- Holds a sliding hanger and its spring in a centrifuge rotor, and stops the hanger's travel.
- Datum: floor of the hanger's socket, 28.5 mm from the rotor's axis; outward is positive.
- Rotor: aluminium, tapped M5, 9.5 mm deep from the datum.
- Hanger: rear wall from 0 to 2 mm with a 6.6 mm hole; then a 10.2 mm bore up to a step at 10.6 mm; beyond it a slot 12.7 mm wide. It must be stopped after 2.9 mm of travel.
- Spring: 7.0 mm inside, between the rear wall and this part, 11.5 mm long at rest.
- Bucket's cap: its tab swings to within 17 mm of the datum; its post passes close below when lifted off.
- Load at 24,000 rpm: 1.8 kN outward from hanger and spring, plus this part's own weight.
- Reached from outside with a straight key.
- Autoclaved; 900 a year.

Rear wall and spring together take 13.5 mm, so the screw has a 6.4 mm shank of that length, which shoulders on the socket's floor. The head's underside then stops the hanger after 2.9 mm. The head is 11.6 mm wide: more than the 10.2 mm bore, less than the slot.

The screw weighs about 5.5 g at 35 mm and adds 0.0055 × 0.035 × 2,513² = 1.2 kN, so the total is 3.0 kN. The weakest section is the 3.9 mm relief under the shank, with 11.9 mm² and 251 MPa. Tightening adds to that, so the steel is 17-4PH, turned from bar and then aged. Both ends of the relief have 0.5 mm radii.

The head is 2.5 mm high and ends 1 mm short of the cap's tab as it swings past. A 1.4 mm bevel clears the post when a bucket is lifted off. A 4 mm hexagon socket takes the key.

The model, in FreeCAD:

```python
"""Hanger screw."""

import math

import FreeCAD as App
import Part
from FreeCAD import Vector

HANGER_WALL = 2
SPRING_L = 11.5
SCREW_THREAD = 5
SCREW_L = 8
SCREW_SHANK_D = 6.4
SCREW_ROOT_D, SCREW_RELIEF, SCREW_FILLET = 3.9, 2, 0.5
SCREW_HEAD_D, SCREW_HEAD_H, SCREW_BEVEL = 11.6, 2.5, 1.4  # the bevel clears the cap's post
HEX_AF, HEX_PLAY, HEX_DEPTH, HEX_DRILL_DEPTH = 4, 0.05, 3, 7  # for a 4 mm hexagon key
SCREW_SHANK_L = HANGER_WALL + SPRING_L
SCREW_TOP = SCREW_SHANK_L + SCREW_HEAD_H


def screw_section():
    root, thread, shank, head = SCREW_ROOT_D / 2, SCREW_THREAD / 2, SCREW_SHANK_D / 2, SCREW_HEAD_D / 2
    r = SCREW_FILLET
    bulge = r * (1 - math.sqrt(0.5))  # from the sharp corner to the middle of the fillet, along x and z

    relief_start = Vector(root + r, 0, -SCREW_RELIEF)
    root_start = Vector(root, 0, r - SCREW_RELIEF)
    root_end = Vector(root, 0, -r)
    relief_end = Vector(root + r, 0, 0)

    tip = Part.makePolygon([
        Vector(0, 0, -SCREW_L),
        Vector(root, 0, -SCREW_L),
        Vector(thread, 0, thread - root - SCREW_L),
        Vector(thread, 0, -SCREW_RELIEF),
        relief_start,
    ])
    lower_fillet = Part.Arc(relief_start, Vector(root + bulge, 0, bulge - SCREW_RELIEF), root_start).toShape()
    relief = Part.LineSegment(root_start, root_end).toShape()
    upper_fillet = Part.Arc(root_end, Vector(root + bulge, 0, -bulge), relief_end).toShape()
    body = Part.makePolygon([
        relief_end,
        Vector(shank, 0, 0),
        Vector(shank, 0, SCREW_SHANK_L),
        Vector(head, 0, SCREW_SHANK_L),
        Vector(head, 0, SCREW_TOP - SCREW_BEVEL),
        Vector(head - SCREW_BEVEL, 0, SCREW_TOP),
        Vector(0, 0, SCREW_TOP),
        Vector(0, 0, -SCREW_L),
    ])
    return Part.Face(Part.Wire(tip.Edges + [lower_fillet, relief, upper_fillet] + body.Edges))


screw = screw_section().revolve(Vector(0, 0, 0), Vector(0, 0, 1), 360)

drill = Part.makeCylinder(HEX_AF / 2, HEX_DRILL_DEPTH, Vector(0, 0, SCREW_TOP - HEX_DRILL_DEPTH))
screw = screw.cut(drill)

hex_radius = (HEX_AF + HEX_PLAY) / 2 / math.cos(math.radians(30))
corners = [
    Vector(hex_radius * math.cos(math.radians(60 * i)), hex_radius * math.sin(math.radians(60 * i)), SCREW_TOP)
    for i in range(6)
]
socket = Part.Face(Part.makePolygon(corners + corners[:1])).extrude(Vector(0, 0, -HEX_DEPTH))
screw = screw.cut(socket)

result = screw
Part.show(result)
```
